Under a vacuum cutting table, four equal bars carry the machinery. Two bear the blower. The other two, turned half a turn about the vertical, bear the control box.

Requirements, measured from the middle of the top face:
- It spans 1,686 mm between two 40 mm square steel tubes, with all tops level.
- Rubber mounts with M6 studs, 15 mm long, stand at 380 and 580 mm. Together they bring up to 180 N to each bar.
- A clamp for a suction pipe, also M6, stands at 0 and brings 60 N.
- A filter's foot takes M4 screws at 130 and 170 mm, and an earth wire an M4 screw at 50 mm.
- A hose clamp with an M6 stud hangs from the underside at -230 mm.
- The blower runs for hours and vibrates.
- 240 bars a year.

Four bars with slightly different duties are easier to keep as one part, so I give each bar every hole and turn two of them round. The bar is 40 x 40 x 4 tube in S235, sawn to 1,686 mm and welded between its neighbours. That keeps the tops level without packing.

The worst moment is under the blower. 180 N at 363 mm from the end, with the pipe's share, gives about 62 N m. On a section modulus near 5,000 mm³, reduced by a hole, that is 12 MPa, which leaves ample reserve for vibration.

The M6 studs need more thread than a 4 mm wall holds. They get rivet nuts in 9 mm holes, at 0, 380 and 580 mm on top and at -230 mm below. The light M4 screws at 50, 130 and 170 mm go into threads in the wall itself. The hole at -230 mm is drilled before welding, to let the heated air out of a tube that its neighbours close at both ends. The other holes are drilled after welding.

The model, in build123d:

```python
"""Shelf bar, along x. The origin is the tube's centre, 20 below the middle of the top face."""

from build123d import *

Z = Vector(0, 0, 1)
RIVET_HOLE = 9
LEG_TUBE = (100, 100, 4)
BAR_TUBE = (40, 40, 4)
LEG_X = 833
LEG_Y = 1255
SHELF_X = (380, 580)
SHELF_EARTH_X = 50
EXHAUST_X, FILTER_X, FILTER_SCREW = 230, 150, 20
STRETCHER_X, STRETCHER_Y = (at + (LEG_TUBE[0] - BAR_TUBE[0]) / 2 for at in (LEG_X, LEG_Y))


def facing(points, way):
    return [Plane(Vector(p), z_dir=way).location for p in points]


def boss(points, way, d, length, mode=Mode.ADD):
    with Locations(*facing(points, way)):
        Cylinder(d / 2, length, align=(Align.CENTER, Align.CENTER, Align.MIN), mode=mode)


def holes(points, way, d, depth):
    """Holes into the face that looks along way."""
    boss(points, -way, d, depth, Mode.SUBTRACT)


def tube(size, length):
    """A length of hollow section along x, with the corner radii of the stock."""
    wide, high, wall = size
    with BuildSketch(Plane.YZ) as section:
        RectangleRounded(wide, high, 2 * wall)
        RectangleRounded(wide - 2 * wall, high - 2 * wall, wall, mode=Mode.SUBTRACT)
    extrude(section.sketch, length / 2, both=True)


with BuildPart() as part:
    tube(BAR_TUBE, 2 * STRETCHER_X - BAR_TUBE[0])
    holes([(x, 0, BAR_TUBE[1] / 2) for x in (0, *SHELF_X)], Z, RIVET_HOLE, BAR_TUBE[2] + 1)
    holes([(-EXHAUST_X, 0, -BAR_TUBE[1] / 2)], -Z, RIVET_HOLE, BAR_TUBE[2] + 1)
    holes([(x, 0, BAR_TUBE[1] / 2) for x in (SHELF_EARTH_X, FILTER_X - FILTER_SCREW, FILTER_X + FILTER_SCREW)], Z, 4, BAR_TUBE[2] + 1)

result = part.part
```
